Please design the forearm cuff of a wrist-driven prosthetic hand, 200 a year. Datum: middle of the wrist axis; X across, Y to the fingers, Z up.

The wrist is 48 mm wide; the forearm reaches 68 mm at Y -105. Nothing may pass Y -160. Two 25 mm tapes hold the cuff on, and 3 mm foam will line it from Y -20 to -106.

The palm's ears turn outside yours, inner faces at X ±27.9. A clip enters each side from inside: 8 mm shank, head 9.6 × 7.1 × 1.4 mm, barbs 9 mm across and 4 mm wide. Its head bears at X ±25.9, long side rising rearward at 60°, centre 0.35 mm off the axis, forward and up, and must not touch the wrist.

Five 1 mm cords arrive from the palm at X -17.5 to 11, Y 21 to 28, Z 23.5 to 26.7. Each pulls 50 N at full effort, must end here and be adjustable by hand. Each clip carries 145 N. The wrist swings from 30° back to 20° past straight.

The cuff has to anchor five cords, carry the wrist hinge and follow a tapering arm. At 200 a year, with narrow channels inside, I print it in PLA, standing on its two flat heels so that the channels run upward.

The bore starts at 24.5 mm radius and flares by 7°, which leaves 49 mm at the wrist axis, ahead of the foam, and 68.8 mm inside the foam at Y -105. At Y -20 the foam leaves 47.9 mm, so the arm squeezes it there. The ears are 3 mm thick at the axis. Each clip head sinks 1.4 mm into a keyed recess, and a flat hub of 7.5 mm radius keeps 1.6 mm of wall under it.

Six 2.2 mm channels at 5 mm pitch leave five webs of 2.8 mm. A cord goes round its web and returns to a sliding hitch on itself, so no hardware is needed. The arched relief hides the loops in a pocket under its rim.

Each tape passes a 29 × 3 mm slot and wraps a bar 9.5 mm high, sunk to 2.6 mm thick so that the front tape lies flush. The wall is thinner at the rear, where a 1.2 mm tape stands up to 1 mm proud. The heels end at Y -142.6, inside the limit.

The part in CadQuery (millimetres):

```python
"""Gauntlet. The cuff on the forearm, which anchors the closing cords and carries the inner ears of the wrist."""

import math
import cadquery as cq

PLAY = 0.3  # on a clip's diameter, head size and barb width
END_PLAY = 0.3  # under the barbs of a snap pin
KEYWAY_PLAY = 0.1  # over the barbs, on their way in
LEAD = 0.4  # lead-in chamfers
FAR = 60  # length of a cut that goes right through
WRIST_CLIP = dict(d=8, flats=7.1, off_axis=0.35, head=9.6, head_t=1.4, corner=0.4, grip=8.5, barb=9, barb_l=3.6, barb_w=4,
                  tip=6.6, slit=3.2, slit_l=8.8, mouth=4.8)  # a flush head, and tapered prongs that a thumb snaps in without cracking them
CLIP_ANGLE = -60  # the clips' slits lie along the sum of the cords' pull and of the wearer's push on the palm, and their round sides face it
LOOP_WAY = 2.2  # the gauntlet's channels, which take two strands side by side
EAR_RADIUS = 12.3
EAR_INSIDE, EAR_FACE = 24.5, 27.5  # faces of a gauntlet ear: at this scale the cuff fits a wrist up to 48 wide in its sleeve
EAR_HUB = 7.5  # radius of the flat hub on its outer face, which backs the seat of the clip's head
CLIP_SEAT = EAR_INSIDE + WRIST_CLIP["head_t"]
CLIP_LEAD = 0.6  # chamfer at the mouth of that seat
LANE_PITCH = 5
LANES = {name: (k - 2) * LANE_PITCH for k, name in enumerate(("thumb", "index", "middle", "ring", "little"))}  # x of each cord on the gauntlet
BORE, BORE_TAPER = EAR_INSIDE, 7  # inside radius at the wrist axis, and its flare in degrees
BORE_END = [(-108, 37.76), (-122, 37.9), (-144, 36.2)]
COLLAR = [(14, 26.8), (0, 27.6), (-26, 29)]  # y, outside radius
PANEL = [(-144, 38.8, 41), (-131, 39.8, 41.9), (-117, 40.7, 42.6), (-103, 40.2, 42.3), (-86, 38.6, 41),
         (-70, 36.8, 39.3), (-53, 35.1, 37.4), (-36, 33.5, 35.5), (-22, 31.7, 33.8), (-4, 28.4, 31.4)]
PANEL_FRONT = [(0, -11.5), (10, -10.7), (16.5, -8.4), (20.5, -6.9), (24.5, -8.8), (28, -13.4), (30.6, -17.8), (33, -22)]
FRONT_NOTCH = [(0, -5.4), (11, -3.4), (17.6, 0.2), (20.8, 4.6), (23.6, 13)]
GAUNTLET_EAR = [(-4, 30), (1.5, 19.5), (8, 9.5), (EAR_RADIUS, 0), (8.5, -7.8), (0, -10.6), (-14, -11.8)]  # from the side
REAR_NOTCH = [(0, -112.5), (6.5, -113.8), (12, -117.6), (17.6, -124), (22.3, -131), (29.3, -143.5)]
HEEL, HEEL_CORNER = -142.6, 5
RELIEF = [(0, -43), (6.6, -45), (13.2, -52), (18.3, -60.5), (21, -71), (22.5, -87), (24.2, -108), (30, -146)]
RELIEF_RIM = 33.5  # height at which the relief has that outline; its walls lean out from the bore's axis
RELIEF_FLOOR = [(-148, 42, 39.3), (-122, 45.4, 40.4), (-104, 45.6, 39.6), (-86, 39.6, 37.5), (-66, 35, 34.8), (-36, 31.1, 31.1)]  # y, half width, height
BLEND, BLEND_SUNK = 4, 0.2  # width of the blend at the foot of the relief's side walls, and how far under the floor it starts
BLEND_ROWS = [(-105, -0.2), (-95, 0.5), (-83, 1.5), (-70, 2.1), (-57, -0.2)]  # y, and its height at the wall
UNDERCUT = [(0, -39.5), (8.5, -41.3), (13.4, -46.5), (15.4, -55), (17.4, -69)]  # the pocket under the relief's rim
LIP = 1.4  # thickness of the rim over that pocket
WAY_END, WAY_FRONT, WAY_REAR = -49, 4, 3.5  # y where the cords' channels end, and their heights over the bore
GAUNTLET_EDGE, EAR_ROOT = -13, -27  # z of the lower edge, and y where an ear runs into it
STRAP = 25
STRAPS_AT = (-42, -94)
STRAP_SLOT, STRAP_SLOT_AT, STRAP_BAR = 3, -2, 2.6  # height and z of a slot, thickness of the bar under it


def row_at(rows, y):
    """The row at y, on smooth curves through the given rows."""
    k = max(0, min(len(rows) - 2, sum(r[0] <= y for r in rows) - 1))
    a, b = rows[k], rows[k + 1]
    before, after = rows[max(k - 1, 0)], rows[min(k + 2, len(rows) - 1)]
    h = b[0] - a[0]
    t = (y - a[0]) / h
    slopes = [((b[i] - before[i]) / (b[0] - before[0]), (after[i] - a[i]) / (after[0] - a[0])) for i in range(len(a))]
    return [(1 + 2 * t) * (1 - t) ** 2 * u + t * (1 - t) ** 2 * h * p + t * t * (3 - 2 * t) * v + t * t * (t - 1) * h * q
            for u, v, (p, q) in zip(a, b, slopes)]


def even(rows, count):
    """Rows at even steps, for a loft that doesn't bulge."""
    return [row_at(rows, rows[0][0] + (rows[-1][0] - rows[0][0]) * k / (count - 1)) for k in range(count)]


def curve(points):
    """A spline with evenly numbered points, so that the sections of one loft match."""
    return cq.Edge.makeSpline(points, parameters=list(range(len(points))))


def oval(y, half, high):
    """A closed section across Y: half an ellipse over half a circle."""
    points = []
    for k in range(16):
        s, c = math.sin(k * math.pi / 8), -math.cos(k * math.pi / 8)
        points.append(cq.Vector(half * s, y, (high if c > 0 else half) * c))
    return cq.Wire.assembleEdges([cq.Edge.makeSpline(points, periodic=True, parameters=list(range(17)))])


def pipe(start, end, d):
    """A round channel between two points."""
    way = end - start
    return cq.Solid.makeCylinder(d / 2, way.Length, start, way)


def mirrored(half):
    """A whole symmetric outline from its right half."""
    return [(-u, v) for u, v in half[:0:-1]] + half


def seam(half, side, reach=14, length=FAR):
    """In plan, all that lies ahead of (side 1) or behind (side -1) a symmetric seam."""
    points = mirrored(half)
    edge, far = points[-1][1], side * length
    corners = dict.fromkeys([points[-1], (reach, edge), (reach, far), (-reach, far), (-reach, edge), points[0]])
    return cq.Workplane("XY").spline(points).polyline(list(corners)).close()


def funnel(mouth, inward, d):
    """The eased mouth of a cord's channel."""
    way = inward.normalized()
    return cq.Solid.makeCone(d / 2 + 2 * LEAD, d / 2 - LEAD, 3, mouth - way, way)


def cheeks(radius, inner, outer):
    """A disc on each side of the cuff, on the wrist axis."""
    return cq.Workplane("YZ").workplane(offset=inner).circle(radius).extrude(outer - inner).mirror("YZ", union=True)


def layer(low, high):
    """All that lies between two heights."""
    return cq.Workplane("XY").box(120, 400, high - low, centered=(True, True, False)).translate((0, 0, low))


def keyways(pin, length):
    """Two shallow grooves along a pin's bore, on its unloaded sides, through which the barbs pass freely."""
    across, wide = pin["barb"] + KEYWAY_PLAY, pin["barb_w"] + PLAY
    return cq.Workplane("XY").box(across, length, wide, centered=(True, False, True))


def pin_seat(pin, place, depth=5):
    """The keyed recess for a clip's head, and its bore, whose wide end lies clear of the cuff: the barbs open there, beyond the palm's ear."""
    shank, barb, end = (pin["d"] + PLAY) / 2, pin["barb"] / 2 + PLAY, pin["grip"] - END_PLAY

    def recess(grow=0):
        return (
            cq.Sketch()
            .rect(pin["head"] + PLAY + 2 * grow, pin["flats"] + PLAY + 2 * grow)
            .vertices()
            .fillet(pin["corner"] + PLAY / 2 + grow)
        )

    # a clip's broad flat bears on a flat in the bore, and a chamfer leads it in
    shaft = (
        cq.Workplane("XY")
        .polyline([(0, 0), (shank, 0), (shank, end), (barb, end), (barb, end + depth), (0, end + depth)])
        .close()
        .revolve(360, (0, 0), (0, 1))
        .intersect(layer(pin["off_axis"] - (pin["flats"] + PLAY) / 2, FAR))
    )
    lead = (
        cq.Workplane("XZ", origin=(0, CLIP_LEAD - pin["head_t"], pin["off_axis"]))
        .placeSketch(recess(), recess(depth / 2).moved(cq.Location((0, 0, depth / 2))))
        .loft()
    )
    seat = (
        cq.Workplane("XZ", origin=(0, 0, pin["off_axis"]))
        .placeSketch(recess())
        .extrude(depth)
        .union(shaft)
        .union(lead)
        .union(keyways(pin, pin["grip"] / 2))
    )
    return cq.Workplane(obj=seat.val().moved(place))


CLIPS = [cq.Location((side * CLIP_SEAT, 0, 0), (1, 0, 0), CLIP_ANGLE) * cq.Location((0, 0, 0), (0, 0, 1), -90 * side)
         for side in (-1, 1)]


def bore(y):
    """The gauntlet's inside radius."""
    return BORE - y * math.tan(math.radians(BORE_TAPER))


def turned(*runs):
    """A body of revolution about Y whose outline is runs of (y, radius): two points a line, more a spline."""
    runs = [[(y, -r) for y, r in run] for run in runs]
    first, last = runs[0][0], runs[-1][-1]
    outline = cq.Workplane("YZ").moveTo(first[0], 0).lineTo(*first)
    for run in runs:
        outline = outline.spline(run[1:], includeCurrent=True) if len(run) > 2 else outline.lineTo(*run[1])
    return outline.lineTo(last[0], 0).close().revolve(360, (0, 0), (1, 0))


def sleeve(rows, inset=0):
    """A smooth oval body about the forearm."""
    sections = [oval(y, half - inset, high - inset) for y, half, high in even(rows, 10)]
    return cq.Workplane(obj=cq.Solid.makeLoft(sections))


def wall_blend(side):
    """The hollow blend between the relief's floor and one of its side walls; it runs out into the floor at both ends."""
    def spot(y, inward, over):
        _, half, high = row_at(RELIEF_FLOOR, y)
        angle = math.atan2(row_at([(v, u) for u, v in RELIEF[::-1]], y)[1], RELIEF_RIM) - inward / high
        radius = over + 1 / math.hypot(math.sin(angle) / half, math.cos(angle) / high)
        return cq.Vector(side * radius * math.sin(angle), y, radius * math.cos(angle))

    sections = []
    for y, high in even(BLEND_ROWS, 9):
        hollow = [spot(y, BLEND * (1 - t), (high + BLEND_SUNK) * t * t - BLEND_SUNK) for t in (0, 0.4, 0.8, 1.2)]
        back = [hollow[-1], spot(y, -0.2 * BLEND, -1), spot(y, BLEND, -1), hollow[0]]
        sections.append(cq.Wire.assembleEdges([curve(hollow), *(cq.Edge.makeLine(a, b) for a, b in zip(back, back[1:]))]))
    return cq.Solid.makeLoft(sections)


def relief():
    """The arched relief, which runs out to the rear, and the pocket under its rim that hides the cords' loops."""
    rim, outlines, run = mirrored(RELIEF), [], [0]
    for a, b in zip(rim, rim[1:]):
        run.append(run[-1] + math.dist(a, b))
    for z in (18, 48):
        points = [cq.Vector(x * z / RELIEF_RIM, y, z) for x, y in rim]
        outlines.append(cq.Wire.assembleEdges([cq.Edge.makeSpline(points, parameters=run), cq.Edge.makeLine(points[-1], points[0])]))
    pocket = seam(UNDERCUT, -1, reach=UNDERCUT[-1][0], length=-UNDERCUT[-1][1] + 1).extrude(FAR)
    return (
        cq.Workplane(obj=cq.Solid.makeLoft(outlines, True))
        .union(pocket.intersect(sleeve(PANEL, LIP)))
        .cut(sleeve(RELIEF_FLOOR))
        .cut(wall_blend(1))
        .cut(wall_blend(-1))
    )


def cone_shell(inner, outer, y, width):
    """A band that follows the bore, between two offsets from it."""
    front, rear = y + width / 2, y - width / 2
    corners = [(front, bore(front) + inner), (rear, bore(rear) + inner), (rear, bore(rear) + outer), (front, bore(front) + outer)]
    return cq.Workplane("YZ").polyline(corners).close().revolve(360, (0, 0), (1, 0))


def loop_way(x):
    """A way through the raised panel, from its front edge to the pocket under the relief's rim."""
    spot = lambda y, over: cq.Vector(x, y, math.sqrt((bore(y) + over) ** 2 - x * x))
    return [spot(row_at(mirrored(PANEL_FRONT), x)[1], WAY_FRONT), spot(WAY_END, WAY_REAR)]


# Raised panel with its lobed front edge, over the collar
gauntlet = (
    sleeve(PANEL)
    .cut(seam(PANEL_FRONT, 1, reach=45).extrude(FAR, both=True))
    .union(turned(COLLAR))
    .cut(relief())
)

# Bore for the forearm
gauntlet = gauntlet.cut(turned([(15, bore(15)), BORE_END[0]], BORE_END))

# Outline from the side: ears, lower edge and heels; then the two notches
outline = (
    cq.Workplane("YZ")
    .spline([*GAUNTLET_EAR, (EAR_ROOT, GAUNTLET_EDGE)], tangents=[(0.4, -1), (-1, 0)])
    .polyline([(HEEL + HEEL_CORNER, GAUNTLET_EDGE), (HEEL, GAUNTLET_EDGE + HEEL_CORNER),
               (HEEL, FAR), (GAUNTLET_EAR[0][0], FAR)], includeCurrent=True)
    .close()
    .extrude(FAR, both=True)
)
gauntlet = (
    gauntlet.intersect(outline)
    .cut(seam(FRONT_NOTCH, 1, reach=45).extrude(FAR, both=True))
    .cut(seam(REAR_NOTCH, -1, reach=45, length=150).extrude(FAR, both=True))
    .cut(cheeks(EAR_RADIUS + 2, EAR_FACE, FAR))
)

# Hubs and seats for the wrist clips, with keyways that let their barbs through
gauntlet = gauntlet.union(cheeks(EAR_HUB, CLIP_SEAT, EAR_FACE))
for place in CLIPS:
    gauntlet = gauntlet.cut(pin_seat(WRIST_CLIP, place))

# Strap slots, with a sunk bar under each for the strap
gauntlet = gauntlet.cut(
    cq.Workplane("YZ")
    .pushPoints([(y, STRAP_SLOT_AT) for y in STRAPS_AT])
    .slot2D(STRAP + 4, STRAP_SLOT)
    .extrude(FAR, both=True)
)
for y in STRAPS_AT:
    gauntlet = gauntlet.cut(cone_shell(STRAP_BAR, 9, y, STRAP + 0.6).intersect(layer(-20, STRAP_SLOT_AT)))

# Six channels leave five webs, and each closing cord is looped round one of them
for k in range(len(LANES) + 1):
    front, rear = loop_way((k - len(LANES) / 2) * LANE_PITCH)
    gauntlet = gauntlet.cut(pipe(front + (front - rear) * 0.04, rear, LOOP_WAY))
    gauntlet = gauntlet.cut(funnel(front, rear - front, LOOP_WAY - LEAD))

result = gauntlet
```
